Something has to keep the battery pack of a robotic mower from rattling in its bay. The pack weighs 320 g, measures 57.2 x 72 mm underneath, and goes in from below before a cover is screwed on.

- Ribs in the bay's roof stop the pack upward.
- With the cover closed, 5.1 mm remain between the pack and the cover's inner face.
- Pack and bay are moulded and assembled parts, so this gap varies by some tenths of a millimetre.
- A rim on the cover, 57.4 x 87.4 mm inside with 2 mm corners, surrounds the space. It is 4.1 mm high.
- The mower shakes all day, and is turned on its back to change blades.
- The part should stay in the cover when that is taken off.
- 10,000 a year are needed.

The gap varies, so the part must be springy: a rigid block would either rattle or stop the cover from closing. Closed-cell foam does it, and doesn't hold damp against the pack. A plain rectangle is cut from sheet on a steel-rule die.

I make it 7 mm thick. In a gap of 5.1 mm it is squeezed by 1.9 mm, or 27%, so a few tenths either way still leave it pressing. That keeps the pack against the roof ribs, also with the mower on its back. Upright, the pack's own 3.1 N over 57.2 x 72 mm is under 1 kPa, which hardly dents foam.

The outline is 57.2 x 87.2 mm, which fills the cover's rim with at most 0.1 mm all round. The rim locates it without glue; whether it also stays in a cover that is lifted off an upturned mower is to be tested. Its corners have a 4 mm radius and clear the rim's 2 mm corners.

The part in FreeCAD (millimetres):

```python
"""Battery pad."""

import FreeCAD as App
import Part
from FreeCAD import Vector

BAY = (62, 92)
PAD_T = 7


def oblong(w, l, h, radius):
    """A centred block standing on z = 0, with its upright edges rounded."""
    block = Part.makeBox(w, l, h, Vector(-w / 2, -l / 2, 0))
    upright = [e for e in block.Edges if e.BoundBox.ZLength > h / 2]
    return block.makeFillet(radius, upright)


pad = oblong(BAY[0] - 4.8, BAY[1] - 4.8, PAD_T, 4)

result = pad
Part.show(result)
```
